Between a vacuum oven's steel rim and the glass pane that closes it, this part makes the seal. The chamber's opening is 502 × 520 mm with 8 mm corner radii. Round it, centred 7 mm outside its edge, runs a groove 5 deep, 8 wide at the mouth and 10.5 at the floor; in the four rounded corners its walls are straight. The pane first rests 6 mm off the rim's face, the vacuum then draws it about 1.4 mm nearer, and it must never touch metal. Springs first lay it on with only 200 N in all, then the atmosphere presses with 28 kN. From the opening's edge to 21 mm outside it the space is free, even when heat has raised the rim. The rim reaches 250 °C, with water and alcohol vapour inside. Users change it by hand, without tools or adhesive. Ovens built: 600 a year.

Two loads differ by a factor of 140, so the section has two sealing features. A lip 1.2 to 1.6 mm thick leans outward and stands 1.8 mm above the crown. The springs can lay it down, and outside air then presses it on the glass. The crown, 12 wide and 6.2 high, takes the 28 kN. Its flat top is 9.3 wide and about 2,070 long, which gives about 1.45 MPa. That squashes the crown by about 1.6 mm in all, so 4.6 mm stay between glass and rim.

The foot holds without adhesive. It is 8.6 wide at the mouth and 9.35 at a barb 1.5 mm down, so it grips each flank by 0.3 mm. Below the barb it tapers to 5.2, which lets a thumb start it. It fills 84% of the dovetail, because rubber needs room to move. The straight-walled corners have less room: at full depth the foot would fill 97% of them, and silicone swells by about 17% on its way to 250 °C, so the hot foot would push itself up where no dovetail holds it. In the four corners it is therefore 1 mm shorter and fills 83%, which the heat brings to 97%. The shorter foot runs on for 4 mm into each straight, because a thumb doesn't place it to the millimetre.

Heat-stabilised silicone stands 250 °C. Pressing it in one piece avoids a joint in the seal. The mould parts at the crown's inner foot and under the lip's tip, off the sealing faces.

The part in FreeCAD (millimetres):

```python
"""Door gasket."""

import math
import FreeCAD as App
import Part
from FreeCAD import Vector

Z = Vector(0, 0, 1)
CHAMBER_W = 502
CHAMBER_H = 520
CORNER = 8
GROOVE_AT = 7
GROOVE_W = 8
GROOVE_D = 5
DOVETAIL, GASKET_GRIP, GASKET_BARB, GASKET_SOLE = 76, 0.3, 1.5, 5.2  # the angle of the groove's flanks; the gasket's foot presses on them down to its barbs
FLANK_SLOPE = 1 / math.tan(math.radians(DOVETAIL))
CORNER_FOOT, CORNER_LAP = 4, 4  # the foot's depth in the groove's straight-walled corners, and how far it keeps that depth into the straights
CROWN_W, CROWN_H, CROWN_SEAT = 12, 6, 0.2  # the gasket's crown as fitted, and what it springs back
LIP_OUT, LIP_T, SQUEEZE = 4.5, 1.5, 2  # how far its lip reaches out from the crown, the lip's height at its root, and how far the pane lays it down before the vacuum draws; it leans toward the air, which presses it on


def rim_profile(points):
    """A frame round the chamber's opening, whose section is given as (distance from the opening, z)."""
    x, y = CHAMBER_W / 2 - CORNER, CHAMBER_H / 2 - CORNER
    corners = [Vector(CORNER + out, 0, z) for out, z in points]
    section = Part.Face(Part.makePolygon(corners + corners[:1]))
    bend = section.revolve(Vector(0, 0, 0), Z, 90)
    parts = []
    for k, (u, v, length) in enumerate(((x, y, 2 * y), (-x, y, 2 * x), (-x, -y, 2 * y), (x, -y, 2 * x))):
        place = App.Placement(Vector(u, v, 0), App.Rotation(Z, 90 * k)).toMatrix()
        side = section.extrude(Vector(0, -length, 0))
        parts += [side.transformed(place), bend.transformed(place)]
    return parts[0].multiFuse(parts[1:]).removeSplitter()


CROWN_IN, CROWN_OUT, CROWN_TOP = GROOVE_AT - CROWN_W / 2, GROOVE_AT + CROWN_W / 2, CROWN_H + CROWN_SEAT
LIP_TIP = (CROWN_OUT + LIP_OUT, CROWN_H + SQUEEZE - 1)

# heat-stabilised for 250 C; its foot is thumbed dry into the dovetail, which it fills to 84%, and is peeled out by hand
foot = [(GROOVE_W / 2 + GASKET_GRIP + FLANK_SLOPE * depth, -depth) for depth in (0, GASKET_BARB)] + [(GASKET_SOLE / 2, -GROOVE_D)]
crown = [(CROWN_OUT - 1.2, 3.5), (CROWN_OUT - 1.7, CROWN_TOP), (CROWN_IN + 1, CROWN_TOP), (CROWN_IN, CROWN_TOP - 2), (CROWN_IN, 0)]
lip = [(CROWN_OUT, 0), (CROWN_OUT, 3.5 - LIP_T), LIP_TIP, (LIP_TIP[0] - 0.5, CROWN_H + SQUEEZE), (LIP_TIP[0] - 1.2, CROWN_H + SQUEEZE), (CROWN_OUT - 0.3, 3.5)]

result = rim_profile(crown + [(GROOVE_AT - u, z) for u, z in foot] + [(GROOVE_AT + u, z) for u, z in foot[::-1]] + lip)
# in the corners the shorter foot fills the groove to 83%, which leaves it room to swell
half = CORNER + CORNER_LAP
for x in (-CHAMBER_W / 2, CHAMBER_W / 2):
    for y in (-CHAMBER_H / 2, CHAMBER_H / 2):
        result = result.cut(Part.makeBox(2 * half, 2 * half, GROOVE_D, Vector(x - half, y - half, -CORNER_FOOT - GROOVE_D)))
Part.show(result)
```
